The squeegee beam of a floor scrubber rocks ±2° about a lengthwise pin, to follow the floor. A pair of lugs holds that pin, one at each end of a fixed block.
- Pin: 12 mm shoulder, its axis the datum. It must turn freely, and both lugs must line up.
- Block between the lugs: 49 mm long, its underside 12.5 mm under the axis; the lugs' inner faces are 50 mm apart, their outer faces 60 mm.
- Below: a flat 5 mm steel foot, its top 15 mm under the axis. The joint is permanent.
- At the sides: fixed arm plates 40 mm apart, centred on the axis. The lugs must not touch them when rocking.
- Load on the pair: 170 N of hanging weight with 100 N of sideways drag, both up to 60 mm behind its middle.
- Wet, gritty floor water.
- 400 a year.

Alignment matters more than strength here. The two loads combine to 197 N. Acting 60 mm behind the middle, they put 313 N on the rear lug, or 5.2 MPa of bearing pressure on 12 × 5 mm. The lug is a small laser-cut plate of S235, welded to the foot with a 3 mm fillet along its outer face only. On the inside the block's end is 0.5 mm from the lug and its underside 2.5 mm over the foot, so a weld there would jam the joint.

Welding pulls such plates out of line, so the hole is laser-cut at 11.5 mm and reamed to the 12.2 mm drawn after welding, through both lugs at once. That leaves 0.2 mm of play on the pin.

The thickness of 5 mm fills the space between the 50 mm and 60 mm faces. The plate is 34 mm wide, which leaves 3 mm to each arm; at 2° its top moves sideways by only 0.5 mm. It stands 15 mm above and 15 mm below the axis, with at least 8.9 mm of steel round the hole. The two upper corners are cut off.

The part in CadQuery (millimetres):

```python
"""Roll lug, lying flat: the pin's axis is the z axis, and the foot lies toward -y. BEAM_PLATE_Z, BEAM_TOP and ROLL_Z are heights over the floor."""

import cadquery as cq

BEAM_PLATE_Z, BEAM_PLATE_T = 76, 8
BEAM_TOP = BEAM_PLATE_Z + BEAM_PLATE_T
FOOT_T = 5
ROLL_Z = BEAM_TOP + 20

foot = BEAM_TOP + FOOT_T - ROLL_Z
lug = (
    cq.Workplane("XY")
    .polyline([(-17, foot), (17, foot), (17, 6), (8, 15), (-8, 15), (-17, 6)])
    .close()
    .extrude(FOOT_T)
    .cut(cq.Workplane("XY").circle(12.2 / 2).extrude(FOOT_T))
)

result = lug
```
